Twenty-four copper bars must be held in a ring on a motor shaft, insulated from it and from each other. Datum is the rear end of the bars.

Each bar is 21 mm long and weighs about 2 g. Its brush track, 34 mm in diameter, covers the first 17 mm. The last 4 mm stand up as risers for the coil ends and must stay free at the inside, because an insulating tube on the shaft butts against us at 17 mm. The bars' underside is at 14.5 mm radius. A dovetail root, 1.1 mm wide at the neck and 1.8 mm at the foot, reaches in to 12.5 mm. The gaps between bars are 0.8 mm.

The shaft seat is 15.03 mm, knurled. Speed is 2,500 rpm, voltage 180 V, temperature about 115 °C. Our need is 10,000 a year.

Gripping 24 dovetails at once is a job for resin moulded round them. Bakelite is a thermoset, so it insulates and does not melt when the rotor is hot. The bars lie in the mould as inserts.

The load is small: 2 g × 15.5 mm × (262 rad/s)² is about 2 N a bar. The resin under the dovetail feet is 5 mm thick down to the bore.

The hub is 29.8 mm across at its rear end, so the resin rises about 0.4 mm into the gaps between the bars and spaces them. Above that the gaps stay open. A 0.5° draft lets it leave the mould.

It is 17 mm long and leaves the last 4 mm of the bars free for the risers and the butting tube.

The bore is moulded undersize and reamed to 15 mm. It is then a press fit on the 15.03 mm seat, and the knurl bites into the resin.

CAD program (CadQuery, mm):

```python
"""Commutator hub. Resin pressed round the bars; with stock, the bore is as the core pin leaves it."""

import math
import cadquery as cq

MOULD_DRAFT = 0.5
BARS = 24
COMM_HUB_D = 29
COMM_BORE = 15
BAR_GAP, DOVETAIL_R, DOVETAIL_W, COMM_HUB_L = 0.8, 12.5, (1.8, 1.1), 17
RISER_D = 35  # the bars stand out of the hub as risers


def tan(degrees):
    return math.tan(math.radians(degrees))


stock = 0

# Drafted outside and bore
outer_r = (COMM_HUB_D + BAR_GAP) / 2
bore_r = COMM_BORE / 2 - stock
bore_draft = MOULD_DRAFT if stock else 0
blank = (
    cq.Workplane("XZ")
    .polyline([
        (bore_r, 0),
        (outer_r, 0),
        (outer_r - COMM_HUB_L * tan(MOULD_DRAFT), COMM_HUB_L),
        (bore_r - COMM_HUB_L * tan(bore_draft), COMM_HUB_L),
    ])
    .close()
    .revolve(360, (0, 0, 0), (0, 1, 0))
)

# Resin fins in the gaps between the bars
fins = (
    cq.Workplane("XY")
    .polarArray(COMM_HUB_D / 2, 180 / BARS, 360, BARS)
    .rect(RISER_D - COMM_HUB_D, BAR_GAP)
    .extrude(COMM_HUB_L)
)

# Dovetail grooves, open to the outside
foot, neck = DOVETAIL_W
dovetail = (
    cq.Workplane("XY")
    .polyline([
        (DOVETAIL_R, -foot / 2),
        (COMM_HUB_D / 2, -neck / 2),
        (RISER_D / 2, -neck / 2),
        (RISER_D / 2, neck / 2),
        (COMM_HUB_D / 2, neck / 2),
        (DOVETAIL_R, foot / 2),
    ])
    .close()
    .extrude(COMM_HUB_L)
    .val()
)
dovetails = (
    cq.Workplane("XY")
    .polarArray(0, 0, 360, BARS)
    .eachpoint(lambda loc: dovetail.moved(loc))
)

result = (
    cq.Workplane("XY")
    .circle(COMM_HUB_D / 2)
    .extrude(COMM_HUB_L)
    .union(fins)
    .intersect(blank)
    .cut(dovetails)
)
```
